Please design the hand grip for the right end of a 380 N battery module. Two people lift, so this end takes 190 N. Heights count from the module's lower rim and depths outward from its steel end wall. A plastic cover, 3 mm thick with its face at 35 mm, has an opening of 119.4 x 50.4 mm, R6.2, centred at a height of 113. Two of the cover's four screws are out during a lift, so the cover must carry nothing. A steel angle on the wall can take the load: it is 104 mm long, reaches 24 mm out, and its underside is at a height of 138. Two M4 standoffs end at a depth of 23.8, 70 mm either side of the centre. Ribs behind the cover leave 166 mm across. It is used in garages and sheltered outdoor spots, from -10 to +50 °C. We build 100,000 a year.

The load should go from the fingers into steel by the shortest way. The pocket's roof therefore lies right under the angle and presses up against it. I mould the part in PC-ABS V0, which suits 100,000 a year and matches a moulded cover.

The pocket is 112 x 43 mm and 28 mm deep, for four fingers. Its roof is 3.5 mm thick. If all 190 N pulled at the lip, 12 mm beyond the angle, the roof would see 190 x 12 / (104 x 3.5² / 6) = 11 MPa.

A 160 x 62 mm flange sits 0.5 mm behind the cover and is screwed to the standoffs, so the grip stays on when the cover is loose. The screw holes are 5.5 mm for M4. The grip can thus rise onto the angle before it bears on the screws.

Wells of 11 mm sink the screw heads behind the cover. The mouth stands 1 mm proud with a rounded edge.

The part in build123d (millimetres):

```python
"""Pocket handle. Its roof lies under the lifting angle, and its flange is screwed to two standoffs of the right end wall: the cover bears none of its load.
z = 0 is the end wall's outer face and z counts outward; y points up, and y = 0 lies 113 above the module's lower rim."""

from math import radians, tan
from build123d import *

SHEET = 1.21
WALL = 3
ROOT_R = 0.8
DRAFT = 1
FINE_DRAFT = 0.6
CLEAR = {3: 3.4, 4: 4.5, 5: 5.5, 6: 6.6, 8: 9}  # clearance holes by thread
COVER_DEPTH = 35
HANDLE_W = 119
HANDLE_H = 50
HANDLE_R = 6
HANDLE_WALL = 3.5
HANDLE_PROUD = 1
HANDLE_DEPTH, HANDLE_EDGE_R, POCKET_FLOOR_R = 28, 0.9, 1.5
HANDLE_FLANGE, HANDLE_SKIRT, HANDLE_PLAY = 6, 2.2, 0.5
HANDLE_SCREW_Y, HANDLE_EAR, HANDLE_WELL_D = 70, 10, 11  # two screws under the cover hold the handle to the end wall
BODY_WALL = 2.5
COVER_STANDOFF_H = 25


def block(length, width, r, z0, z1, draft=0, at=(0, 0)):
    """A rounded block that has its full size at z0 and narrows by the draft toward z1."""
    with BuildPart() as part:
        with BuildSketch(Plane((*at, z0), x_dir=(1, 0, 0), z_dir=(0, 0, z1 - z0))):
            RectangleRounded(length, width, r) if r else Rectangle(length, width)
        extrude(amount=abs(z1 - z0), taper=draft)
    return part.part


def turned(*profile, at=(0, 0)):
    """A body of revolution about z, from (radius, z) corners."""
    with BuildPart() as part:
        with BuildSketch(Plane((*at, 0), x_dir=(1, 0, 0), z_dir=(0, -1, 0))):
            with BuildLine():
                Polyline(*profile, close=True)
            make_face()
        revolve(axis=Axis((*at, 0), (0, 0, 1)))
    return part.part


def peg(d, z0, z1, draft=0, at=(0, 0)):
    """A round boss or core that has its full size at z0."""
    return turned((0, z0), (d / 2, z0), (d / 2 - abs(z1 - z0) * tan(radians(draft)), z1), (0, z1), at=at)


def roots(part, z, side=1):
    """The edges at which ribs, bosses and walls rise from a moulding's face at z; side is the way that they rise."""
    faces = part.faces()
    floors = [face for face in faces.filter_by(Plane.XY).filter_by_position(Axis.Z, z - 0.01, z + 0.01) if face.normal_at().Z * side > 0]
    rising = {edge for face in faces if (face.center().Z - z) * side > 0.01 for edge in face.edges()}
    return ShapeList(edge for face in floors for edge in face.edges() if edge in rising)


def holes(d, points, plane=Plane.XY, reach=10):
    """Punches through a sheet that lies on the plane."""
    with BuildPart() as part:
        with BuildSketch(plane):
            with Locations(*points):
                Circle(d / 2)
        extrude(amount=reach, both=True)
    return part.part


def cut(*tools):
    add(tools, mode=Mode.SUBTRACT)


def pair(x=0, y=0, about=(0, 0)):
    return [(about[0] - x, about[1] - y), (about[0] + x, about[1] + y)]


flange, mouth = COVER_DEPTH - WALL - HANDLE_PLAY, COVER_DEPTH + HANDLE_PROUD
floor, seat, screws = mouth - HANDLE_DEPTH, COVER_STANDOFF_H - SHEET, pair(HANDLE_SCREW_Y)

def outline(grown):
    return HANDLE_W + 2 * grown, HANDLE_H + 2 * grown, HANDLE_R + grown

with BuildPart() as part:
    add([block(*outline(0), flange, z, FINE_DRAFT) for z in (HANDLE_PLAY, mouth)])
    add(block(2 * (HANDLE_SCREW_Y + HANDLE_EAR), *outline(HANDLE_FLANGE)[1:], flange, flange - WALL, DRAFT))
    add([peg(HANDLE_WELL_D + 2 * BODY_WALL, flange, seat, DRAFT, p) for p in screws])
    cut(*[peg(HANDLE_WELL_D, flange, seat + WALL, DRAFT, p) for p in screws], holes(CLEAR[5], screws, Plane.XY.offset(seat)))
    cut(block(*outline(-HANDLE_WALL), mouth, floor, FINE_DRAFT), block(*outline(-HANDLE_SKIRT), 0, floor - WALL, DRAFT))
    fillet(part.edges().group_by(Axis.Z)[-1], HANDLE_EDGE_R)
    fillet(roots(part, flange - WALL, -1), ROOT_R)
    fillet(roots(part, floor), POCKET_FLOOR_R)

result = part.part
```
